A small geared servo turns an X-ray panel through spur gears. You have the gear on the motor's shaft.

Heights are from the base plate. The wheel has 92 teeth of module 1.5, lies between 5 and 15, and its axis is 99 mm from the motor's. The motor stands on a deck whose underside is at 30. Its shaft, 10 in diameter, reaches down to 6 and has a 3 x 3 x 14 key centred at 19. Two posts stand 42 from the shaft's axis and leave a radius of 37 free.

The panel turns 90° each way at up to 20°/s, and the motor can put at most 30 N m on it. Its image should not rock, so play matters. The mesh is set by shifting the motor. There is no oil bath, and the gear must come off the shaft again. We need 150 a year.

The centre distance gives the tooth count: 2 x 99 / 1.5 - 92 = 40. The gear is 63 over its tips and clears the posts by more than 5.

At 30 N m on the panel the pinion carries 30 x 40 / 92 = 13 N m, or 435 N at the tooth. Over 10 mm of shared width that bends it to about 75 MPa. Wear decides the material, not strength: 42CrMo4, hobbed and hardened, with the bore ground afterwards so that the teeth run true. The teeth are cut only 0.1 thinner than half the pitch.

The toothed part is 12 wide against the wheel's 10, so it may sit up to 2 low without losing contact. A hub of 24 carries on to a full length of 23. It covers the key, which sees about 200 MPa at peak, and ends 2 below the deck. An M4 set screw in the hub presses on the key's back and holds the gear in height.

The part in CadQuery (millimetres):

```python
"""Turn pinion. The top of the base plate, from which heights count, is at z = 715."""

import math
import cadquery as cq

GEAR_Z = 720
TURN_MODULE = 1.5
TURN_TEETH = 40
GEAR_WIDTH = 12
HEIGHT = 23


def gear_outline(plane, module, teeth, tip=1, root=1.25, backlash=0.15):
    """Involute teeth of 20 degrees, one of them centred on +x."""
    pitch = module * teeth / 2
    base, top, bottom = pitch * math.cos(math.radians(20)), pitch + tip * module, pitch - root * module
    low = max(base, bottom)
    middle = low + (top - low) * 0.4

    def unwound(r):
        angle = math.acos(min(base / r, 1))
        return math.tan(angle) - angle

    def at(r, k, side):
        half = (math.pi * module / 2 - backlash) / (2 * pitch) + unwound(pitch) - unwound(r)
        angle = 2 * math.pi * k / teeth + side * half
        return r * math.cos(angle), r * math.sin(angle)

    shape = plane.moveTo(*at(bottom, 0, -1))
    for k in range(teeth):
        if k:
            shape = shape.lineTo(*at(bottom, k, -1))
        shape = (
            shape.lineTo(*at(low, k, -1))
            .threePointArc(at(middle, k, -1), at(top, k, -1))
            .lineTo(*at(top, k, 1))
            .threePointArc(at(middle, k, 1), at(low, k, 1))
            .lineTo(*at(bottom, k, 1))
        )
    return shape.close()


# DIN 6885 A: way is the key's depth in the hub
SHAFT, KEY_WIDTH, KEY_WAY = 10, 3, 1.4
HUB_R = 12
HUB_TAP = 4

base_plane = cq.Workplane("XY", origin=(0, 0, GEAR_Z))

gear = gear_outline(base_plane, TURN_MODULE, TURN_TEETH, backlash=0.1).extrude(GEAR_WIDTH)
hub = base_plane.workplane(offset=GEAR_WIDTH).circle(HUB_R).extrude(HEIGHT - GEAR_WIDTH)
bore = base_plane.circle(SHAFT / 2).extrude(HEIGHT)
keyway = base_plane.box(SHAFT / 2 + KEY_WAY, KEY_WIDTH, HEIGHT, centered=(False, True, False))
tapped = cq.Workplane("YZ", origin=(0, 0, GEAR_Z + 18)).circle(HUB_TAP / 2).extrude(HUB_R + 2)

result = gear.union(hub).cut(bore).cut(keyway).cut(tapped)
```
